A crane-like boom turns on two pivots that sit outside its box section, and its side wall is too thin to hold them. This part strengthens that wall. Datum: the pivot axis, with distances along the boom (forwards positive) and square to it (upwards positive).

The wall is 15 thick, with its outer face 430 from the boom's middle. The flanges' inner faces are at −115 and +755, and their edges stand 10 out past the wall. The boom's tail is at −750. A bracket joins from outside: its floor, 40 thick, is centred at +250 and runs from −330 to +1,000; its slanting plates end at +725. Its upright rear plate, 15 thick, stands from −345 to −330 and reaches from +270 to +725. At the bracket's far side, 640 from the boom's middle, the pivot brings about 600 kN square to the boom.

The wall has a hole of 240 at −450 / +320, through which a cylinder's pin is fitted; keep it open. 800 a year.

The bracket tries to twist the wall out of its plane: its floor pushes in and its peak pulls out, 475 apart. Bare, the wall would have to bend between the flanges at over 1,000 MPa. So a plate of 40 goes over it and carries that moment to both flanges.

From the plate's face the lever is 170: 600 kN × 0.17 m = 102 kN m, or 215 kN at floor and peak. The floor's push, 365 from one flange and 505 from the other, bends the plate with 46 kN m. Over 1,330 of length that is 128 MPa, without counting the wall's help.

The plate is 866 high and is welded to both flanges, which are 870 apart. At 870 it would have no play between them, and the flanges of a welded box stray by a millimetre or two; 866 leaves 2 at each edge for the weld to close. It runs from −620 to +1,080, past both ends of the bracket, and its corners have a radius of 60 so that the stress fades out gently. The hole repeats the one of 240 in the wall, except at the front. There a full round would reach −330, and the bracket's rear plate would hang over it for 108 of its height and couldn't be welded there. So the hole has a straight front edge at −370, with corners of radius 20, which leaves 25 behind the rear plate for its weld. The cylinder's pin, 120 thick, reaches only to −390 and still passes, and the bolts that secure it lie at its rear. The part is flat S355, cut from plate.

The part in FreeCAD (millimetres):

```python
"""Horn doubler; the horn is the bracket that joins from outside.

y runs forward and z up from the pivot axis; x = 0 is the middle of the plate's thickness, 450 from the boom's middle.
"""

import math

import FreeCAD as App
import Part
from FreeCAD import Vector

OUTER_Z = (-145, 785)
OUTER_FLANGE_T = 30
BOOM_AXIS = sum(OUTER_Z) / 2
TELESCOPE_EYES = (-450, 7320)
# About the pin's axis: a round of 240, cut off straight in front to clear the bracket's rear plate
PIN_ACCESS_D, PIN_ACCESS_FRONT, PIN_ACCESS_R = 240, 80, 20
DOUBLER_Y, DOUBLER_T = (-620, 1080), 40
FLANGE_PLAY = 2  # at each flange; the weld closes it


def access_point(u, v):
    """A point on the plate's low x side, from the pin's axis."""
    return Vector(-DOUBLER_T / 2, TELESCOPE_EYES[0] + u, BOOM_AXIS + v)


# Carries the bracket's moment from its floor and peak out to both flanges
low, high = OUTER_Z[0] + OUTER_FLANGE_T + FLANGE_PLAY, OUTER_Z[1] - OUTER_FLANGE_T - FLANGE_PLAY
plate = Part.makeBox(DOUBLER_T, DOUBLER_Y[1] - DOUBLER_Y[0], high - low, Vector(-DOUBLER_T / 2, DOUBLER_Y[0], low))
plate = plate.makeFillet(60, [e for e in plate.Edges if abs(e.Length - DOUBLER_T) < 1e-6])

# The small corner rounds run tangent into the large round and the straight front
radius = PIN_ACCESS_D / 2
cu = PIN_ACCESS_FRONT - PIN_ACCESS_R
cv = math.sqrt((radius - PIN_ACCESS_R) ** 2 - cu ** 2)
angle = math.atan2(cv, cu)
tu, tv = radius * math.cos(angle), radius * math.sin(angle)
mu, mv = cu + PIN_ACCESS_R * math.cos(angle / 2), cv + PIN_ACCESS_R * math.sin(angle / 2)

opening = Part.Wire([
    Part.LineSegment(access_point(PIN_ACCESS_FRONT, -cv), access_point(PIN_ACCESS_FRONT, cv)).toShape(),
    Part.Arc(access_point(PIN_ACCESS_FRONT, cv), access_point(mu, mv), access_point(tu, tv)).toShape(),
    Part.Arc(access_point(tu, tv), access_point(-radius, 0), access_point(tu, -tv)).toShape(),
    Part.Arc(access_point(tu, -tv), access_point(mu, -mv), access_point(PIN_ACCESS_FRONT, -cv)).toShape(),
])

result = plate.cut(Part.Face(opening).extrude(Vector(DOUBLER_T, 0, 0)))
Part.show(result)
```
